Two 5.8 GHz antennas need a flexible holder at the back of a camera drone, one that bends when someone knocks them. Measure from the top face of the upper deck on the centre line: x left, y aft, z up, in mm.

Each antenna is a sleeve 3 across and 13 long, followed by a bare whip 1.6 across and 13 long; the whip must stand free. The sleeves start at (±14.2, 28.7, 14.3) and point 34° outward from straight aft and 23° up. Antennas are pushed in from the coax end and must stay put without glue.

Two 2.2 mm tapping screws come up through the deck at (±4.5, 30.7) and enter 5 mm. Wires occupy the space ahead of y = 28.2; another mount begins at y = 33.5. The canopy's shoulders, 8.2 mm across, end 0.2 mm short of the sleeves' starting points.

The load is knocks by hand and 15 g shocks on antennas of under 1 g. We build 3,000 drones a year.

TPU bends under a knock and springs back, and moulding gives both angled holders in one piece. A yoke 4.4 mm thick stands on the deck between the wires and the next mount. It forks upward into two horns.

Each horn is 13 mm long, so it covers the sleeve and leaves the whip free. It tapers from 7.4 to 5.8 mm across, a little smaller than the canopy's shoulder in front of it. The bore is 3.1 mm, loose on the 3 mm sleeve, except for a 3 mm band at the root, where it is 2.8 mm and grips. A short grip keeps the push force low.

A slanted closed bore would need its own slide. Instead a 2.2 mm slit runs under each horn: the bore's core stands on a blade in the slit, and the soft horn strips off it. The slit is narrower than the antenna, so the lips hold it in. Two tapered pilot holes, about 1.6 mm wide and 5.7 mm deep, take the screws. Fine ribs circle the horns.

The part in FreeCAD (millimetres):

```python
"""Antenna mount. Here z = 0 lies 13.5 mm below the upper deck's top face, which is at z = TOP."""

import math
import FreeCAD as App
import Part
from FreeCAD import Vector

SIDES = (1, -1)
TAPPER_PILOT = 1.6
STANDOFF_L = 12
TOP_T = 1.5
TOP = STANDOFF_L + TOP_T
DRAFT = 1
HORN_ROOT, HORN_YAW, HORN_RISE = (14.2, 28.7, 27.8), 34, 23
HORN_L, HORN_R, HORN_TIP_R, HORN_STRAIGHT, HORN_RIBS, HORN_RIB_DEEP = 13, 3.7, 2.9, 4, 16, 0.15
HORN_BORE, HORN_GRIP, HORN_GRIP_L, HORN_TROUGH = 3.1, 2.8, 3, 4  # only a short band at the bore's root grips the antenna
HORN_SLIT = 2.2  # the bore's core strips out through this slit under the horn, whose lips keep the antenna in
YOKE_Y, YOKE_T, YOKE_FOOT, YOKE_SADDLE, YOKE_SCREW_X = 30.7, 4.4, 7.5, 22, 4.5  # the yoke under the horns
YOKE_FORK, MOUNT_PILOT_L = [(10.3, 25), (6, YOKE_SADDLE), (0, YOKE_SADDLE)], 5.7


def polar(radius, angle):
    return Vector(radius * math.cos(math.radians(angle)), radius * math.sin(math.radians(angle)), 0)


def slope(angle):
    return math.tan(math.radians(angle))


def polygon(points):
    """Flat face with these corners."""
    corners = [Vector(*p) for p in points]
    return Part.Face(Part.makePolygon(corners + corners[:1]))


YOKE_SCREWS = [(s * YOKE_SCREW_X, YOKE_Y) for s in SIDES]
HORN_WAY = (polar(1, 90 - HORN_YAW) + Vector(0, 0, slope(HORN_RISE))).normalize()
HORN_X = polar(1, -HORN_YAW)
# the left horn's frame: z runs out along the horn, y points down from its middle plane
HORN = App.Placement(Vector(*HORN_ROOT), App.Rotation(HORN_X, HORN_WAY.cross(HORN_X), HORN_WAY, "ZXY"))


def below_horns(reach=60):
    """All that lies under the yoke's saddle and under the horns' middle planes, on the left side."""
    outline = [(0, -reach), (reach, -reach), (reach, reach), (13, reach), *YOKE_FORK]
    below = polygon([(x, -2 * reach, z) for x, z in outline]).extrude(Vector(0, 4 * reach, 0))
    under = Part.makeBox(4 * reach, 2 * reach, 4 * reach, Vector(-2 * reach, 0, -2 * reach))
    return below.common(under.transformed(HORN.toMatrix()))


def turned(profile):
    """Solid of revolution about z from (radius, height) points."""
    return polygon([(0, r, s) for r, s in profile]).revolve(Vector(0, 0, 0), Vector(0, 0, 1), 360)


def horn_core():
    """The left horn's hollow: the gripping band, the free bore out to the tip, and the slit under both."""
    bore = turned([(0, -HORN_TROUGH), (HORN_GRIP / 2, -HORN_TROUGH), (HORN_GRIP / 2, HORN_GRIP_L), (HORN_BORE / 2, HORN_GRIP_L + 0.5),
                   (HORN_BORE / 2, HORN_L), (0, HORN_L)])
    deep = 3 * HORN_R
    narrow, wide = HORN_SLIT / 2 - deep * slope(DRAFT), HORN_SLIT / 2
    slit = polygon([(-narrow, 0, HORN_L), (narrow, 0, HORN_L), (wide, deep, HORN_L), (-wide, deep, HORN_L)])
    slit = slit.extrude(Vector(0, 0, -HORN_L - 2 * HORN_TROUGH))
    return bore.fuse(slit).transformed(HORN.toMatrix())


def make_antenna_mount():
    radius = lambda s: HORN_R - (HORN_R - HORN_TIP_R) * max(s - HORN_STRAIGHT, 0) / (HORN_L - HORN_STRAIGHT)
    pitch = HORN_L / HORN_RIBS
    ribbed = [(radius(s) - deep, s) for k in range(HORN_RIBS) for s, deep in ((k * pitch, 0), ((k + 0.5) * pitch, HORN_RIB_DEEP))]

    outline = [(0, TOP), (YOKE_FOOT, TOP), (HORN_ROOT[0] + 0.3, HORN_ROOT[2] - 2.5), (HORN_ROOT[0] + 0.5, HORN_ROOT[2] + 2), (0, HORN_ROOT[2] + 2)]
    yoke = polygon([(x, 0, z) for x, z in outline]).extrude(Vector(0, 2 * YOKE_Y, 0))
    foot, head = YOKE_T / 2 - 20 * slope(DRAFT * 0.6), YOKE_T / 2
    drafted = polygon([(0, YOKE_Y - foot, TOP), (0, YOKE_Y + foot, TOP), (0, YOKE_Y + head, TOP + 20), (0, YOKE_Y - head, TOP + 20)])
    yoke = yoke.common(drafted.extrude(Vector(20, 0, 0))).common(below_horns())

    horn = turned([(0, 0), *ribbed, (HORN_TIP_R, HORN_L), (0, HORN_L)]).transformed(HORN.toMatrix())
    mount = yoke.fuse(horn).cut(horn_core())
    pilot = Part.makeCone(TAPPER_PILOT / 2 + 0.03, TAPPER_PILOT / 2 - 0.03, MOUNT_PILOT_L, Vector(*YOKE_SCREWS[0], TOP))
    mount = mount.cut(pilot).removeSplitter()
    return mount.fuse(mount.mirror(Vector(0, 0, 0), Vector(1, 0, 0))).removeSplitter()


result = make_antenna_mount()
Part.show(result)
```
